- End plate for a sheet-steel shield that lies over a hydraulic cylinder on a demolition arm. It stops rubble falling in behind the cylinder's foot.
- Datum: middle of the underside of the shield's roof, at its end; y across, z up.
- The shield is a channel of 3 mm sheet, 106 mm wide inside. At this end its side walls reach down only to z = -16.
- The cylinder's foot eye is 70 mm in diameter. Its pin lies across, 55 mm below the roof and 55 mm in from the end.
- The eye's grease nipple, in the middle of its width, points back toward this end and 30° up. Its tip is 45.5 mm from the pin's axis.
- The cylinder swings a little on this pin, and the plate moves with it.
- Falling lumps of concrete, dust and water.
- 150 a year.

A flat 3 mm plate in S235 does this, the same thickness as the shield, so both take the weld's heat alike. It is laser cut and needs no bend.

It is welded onto the end of the channel. I make it 109 mm wide, with its top 1.5 mm above the roof's underside, so its edge lies halfway across the thickness of the sheet. That leaves a 1.5 mm ledge all round for a small fillet weld. The upper corners are rounded at 5 mm, to follow the fold.

Down to z = -16 it has side walls to be welded to. Below that it hangs free, narrows to 69 mm and ends at z = -44. The top of the eye is at z = -20, so the plate covers its upper 24 mm, and nothing drops in over it. It still ends 11 mm above the pin's axis and 20 mm behind the eye.

A plain plate would block the eye's grease nipple. Along the nipple's axis there are only 18 mm between its tip and the plate, too little for a grease gun's coupler. So the plate has a 25 mm hole at y = 0, z = -22, through which the coupler reaches the nipple. A coupler 16 mm thick, slanting through at 30°, takes up 20 mm of the hole's height. Left open, the hole would let small stones and grit in over the eye, so a push-in rubber plug for 3 mm sheet closes it between greasings. The plug may reach 10 mm in behind the plate, as the nipple's tip is some 15 mm away.

The part in build123d (millimetres):

```python
"""Shield cap. It closes the foot end of the barrel's shield.

It is drawn lying flat: x runs across the shield and y up, and z = 0 is the face that lies on the shield's end.
"""

import math
from build123d import *

GUARD_T = 3
SHIELD_HALF = 53
NIPPLE_HOLE_D, NIPPLE_HOLE_Y = 25, -22  # the grease gun reaches the eye's nipple through it; a rubber plug closes it


def polar(start, length, angle):
    return start[0] + length * math.cos(math.radians(angle)), start[1] + length * math.sin(math.radians(angle))


def heading(a, b):
    return math.degrees(math.atan2(b[1] - a[1], b[0] - a[0]))


def closed(turns):
    """A face through turns, each one point or the three points of an arc, with straight lines between them."""
    with BuildSketch() as face:
        with BuildLine():
            for turn, following in zip(turns, turns[1:] + turns[:1]):
                if len(turn) == 3:
                    ThreePointArc(*turn)
                if math.dist(turn[-1], following[0]) > 1e-5:
                    Line(turn[-1], following[0])
        make_face()
    only = face.sketch.face()
    return only if only.normal_at().Z > 0 else -only


def outline(*corners):
    """A polygon whose corners (x, y) are sharp and whose corners (x, y, radius) are rounded."""
    turns = []
    for before, corner, after in zip(corners[-1:] + corners[:-1], corners, corners[1:] + corners[:1]):
        if len(corner) == 2 or not corner[2]:
            turns.append([corner[:2]])
            continue
        back, on = heading(corner, before), heading(corner, after)
        half = ((on - back + 180) % 360 - 180) / 2
        leg, depth = corner[2] / math.tan(math.radians(abs(half))), corner[2] / math.sin(math.radians(abs(half))) - corner[2]
        turns.append([polar(corner, leg, back), polar(corner, depth, back + half), polar(corner, leg, on)])
    return closed(turns)


def along_z(face, z0, z1, mode=Mode.ADD):
    extrude(Plane.XY.offset(z0) * face, z1 - z0, dir=(0, 0, 1), mode=mode)


half = SHIELD_HALF + GUARD_T / 2
with BuildPart() as cap:
    along_z(outline((half, GUARD_T / 2, 5), (-half, GUARD_T / 2, 5), (-half, -16), (20 - half, -44, 5), (half - 20, -44, 5), (half, -16)), -GUARD_T, 0)
    with Locations((0, NIPPLE_HOLE_Y, -GUARD_T / 2)):
        Cylinder(NIPPLE_HOLE_D / 2, GUARD_T, mode=Mode.SUBTRACT)

result = cap.part
```
